A recovered seabed recorder is found by its flasher and its radio beacon, and each needs a holder that keeps it upright in the recorder's aluminium top plate. The beacon is a 34 mm round body of up to 0.72 kg that reaches from 120 mm below the plate's upper face to 104 mm above it; the radio's whip goes on to 890 mm. The plate is 12 mm thick, with a 55 mm hole for the holder and three 5.5 mm holes round it on a 72 mm circle. Crane snatches reach 2 g, and waves slap the whip sideways. The crew swaps beacons on deck with hand tools, after weeks in sea water. Twelve a year are needed.

A tall whip rocks its body, so I hold the body at two places far apart: a clamp 98 mm above the plate's face and two M5 steady screws 88 mm below it, 186 mm between them.

Acetal neither corrodes nor makes a galvanic pair between beacon and plate. At twelve a year the holder is turned from bar and bored 34.1 mm from both ends. The 54 mm barrel drops through the plate with 0.5 mm round it, and an 88 x 8 mm flange rests on top, with three M5 screws.

A 5 mm slit runs 92 mm down from the top through both walls, so the upper half closes like a collet. Ears milled at its sides, 76 mm across, carry two M4 screws over the slit. Loosening those and the steady screws frees the beacon while the holder stays in place. The body stands 20 mm out below.

The part in CadQuery (millimetres):

```python
"""Beacon holder."""

import cadquery as cq

HOLDER_D, HOLDER_BORE, HOLDER_UP, HOLDER_DOWN, HOLDER_FLANGE, HOLDER_FLANGE_T = 54, 34.1, 106, 100, 88, 8
HOLDER_SCREW_R = 36
HOLDER_SCREW_ANGLES = (0, 120, 240)
HOLDER_SLIT = 5
HOLDER_SLIT_L = 92
STEADY_Z = -88
EAR_SPAN, EAR_W, EAR_H, EAR_SCREW = 76, 20, 16, 32.5
CLEAR = {2.5: 2.9, 3: 3.4, 4: 4.5, 5: 5.5, 6: 6.6, 8: 9, 12: 13, 16: 17, 18: 20}


def ears():
    bottom = cq.Workplane("XY", origin=(0, 0, HOLDER_UP - EAR_H))
    return (
        bottom.circle(HOLDER_D / 2).extrude(EAR_H)
        .union(bottom.rect(EAR_W, EAR_SPAN).extrude(EAR_H))
        .edges("|Z")
        .filter(lambda e: abs(e.Center().y) < HOLDER_D / 2 and abs(abs(e.Center().x) - EAR_W / 2) < 1e-3)
        .fillet(3)
    )


holder = (
    cq.Workplane("XY", origin=(0, 0, -HOLDER_DOWN))
    .circle(HOLDER_D / 2)
    .extrude(HOLDER_DOWN + HOLDER_UP)
    .faces("<Z").edges().chamfer(1)
)
holder = holder.union(cq.Workplane("XY").circle(HOLDER_FLANGE / 2).extrude(HOLDER_FLANGE_T))
holder = holder.union(ears())
holder = holder.cut(
    cq.Workplane("XY", origin=(0, 0, -HOLDER_DOWN)).circle(HOLDER_BORE / 2).extrude(HOLDER_DOWN + HOLDER_UP)
)
holder = holder.cut(
    cq.Workplane("XY")
    .polarArray(HOLDER_SCREW_R, HOLDER_SCREW_ANGLES[0], 360, len(HOLDER_SCREW_ANGLES))
    .circle(CLEAR[5] / 2)
    .extrude(HOLDER_FLANGE_T)
)
holder = holder.cut(
    cq.Workplane("XZ", origin=(0, 0, HOLDER_UP))
    .slot2D(2 * HOLDER_SLIT_L, HOLDER_SLIT, 90)
    .extrude(EAR_SPAN, both=True)
)
holder = holder.cut(
    cq.Workplane("YZ", origin=(0, 0, HOLDER_UP - EAR_H / 2))
    .pushPoints([(side * EAR_SCREW, 0) for side in (-1, 1)])
    .circle(CLEAR[4] / 2)
    .extrude(EAR_W, both=True)
)
holder = holder.cut(
    cq.Workplane("XZ", origin=(0, 0, STEADY_Z))
    .circle(2.5)  # M5, for two steady screws
    .extrude(HOLDER_D, both=True)
)

result = holder
```
